The back of a 25 mm wide timing belt runs on this pulley at 17 m/s, and must not be bent round less than 50 mm diameter. Eleven 7 mm balls on a 47.5 mm pitch circle carry it directly, in the belt's middle plane, which is the datum. The belt's load is 560 N, with peaks of 1,040 N. Two rubber seals snap in, with their inner faces 4.4 mm behind the datum and 9.9 mm in front; each is 1.3 mm thick, 54.4 mm across its bead, and holds a 52.5 mm steel ring that needs a seat. From behind, a fixed skirt 55 mm across comes to within 7.1 mm of the datum, and a lug on it reaches out past the belt track 15 mm behind the datum. In front, from 12.5 mm on, a plate reaches 27.5 mm from the axis. Dust, oil mist, -40 to 120 C. We build 300,000 units a year with one pulley each.

Since the balls run in it, the pulley is the bearing's outer ring: 100Cr6 turned from tube, hardened, then ground on its faces, belt track and raceway.

It is 60 mm across, well over the belt's limit, and 29 mm wide, which leaves 28.4 mm of flat track between the chamfers. It can't grow much to the rear: that face lies 14.5 mm behind the datum, 0.5 mm clear of the lug. The raceway's radius is 3.65 mm for a ball of 3.5 mm, and 2.7 mm of steel remains outside it.

Between the seals the bore is 51.5 mm, so each steel ring seats on a 0.5 mm shoulder. The bead sits in a 54.1 mm groove behind a 53.5 mm land, and a 0.5 mm cone leads it over. These grooves are turned while the steel is soft. Beyond them both ends open to 56 mm, which clears the skirt and the front plate by 0.5 mm.

The model, in OpenSCAD:

```openscad
// Pulley. The pulley is the bearing's outer ring.
//
// z is the height over the engine's face and grows toward the front; the belt's middle plane lies at z = 29.5.

$fn = 96;

EDGE = 0.3;
PULLEY_D = 60;
PULLEY_Z = [15, 44];
RIM_BORE = 56;
STEP_BORE = 53.5;
SEAL_STEP = 2.1;  // the step lies so far outward of a seal's inner face
RING_Z = [24, 40.5];
PULLEY_BORE = 51.5;
BALL_D = 7;
PITCH_D = 47.5;
BALL_Z = (PULLEY_Z[0] + PULLEY_Z[1]) / 2;
RACE_R = 3.65;
RACE_PLAY = 0.015;  // leaves play when the hot hub swells the inner ring
SEAL_T = 1.3;
SEAL_PROUD = 0.2;
GROOVE_D = 54.1;
SEAL_LEAD = 0.5;
SEAL_Z = [RING_Z[0] - SEAL_PROUD + SEAL_T, RING_Z[1] + SEAL_PROUD - SEAL_T];  // the seals' inner faces
OUTER_RACE = (PITCH_D + BALL_D) / 2 + RACE_PLAY - RACE_R;  // the radius at which the raceway's centre of curvature lies

function reverse(points) = [for (i = [len(points) - 1 : -1 : 0]) points[i]];

// one end of the profile, from the bore out to the rim; way is -1 at the back and 1 at the front
function steps(z, face, way) =
    let (groove = z + way * SEAL_T, step = z + way * SEAL_STEP)
    [
        [PULLEY_BORE / 2, z],
        [GROOVE_D / 2, z],
        [GROOVE_D / 2, groove],
        [STEP_BORE / 2, groove],
        [STEP_BORE / 2, step - way * SEAL_LEAD],
        [GROOVE_D / 2, step],
        [RIM_BORE / 2, step],
        [RIM_BORE / 2, face - way * EDGE],
        [RIM_BORE / 2 + EDGE, face],
        [PULLEY_D / 2 - EDGE, face],
        [PULLEY_D / 2, face - way * EDGE]
    ];

module bore() {
    polygon(concat(
        reverse(steps(SEAL_Z[0], PULLEY_Z[0], -1)),
        steps(SEAL_Z[1], PULLEY_Z[1], 1)
    ));
}

module race() {
    translate([OUTER_RACE, BALL_Z])
        circle(r = RACE_R);
}

module pulley() {
    rotate_extrude()
        difference() {
            bore();
            race();
        }
}

pulley();
```
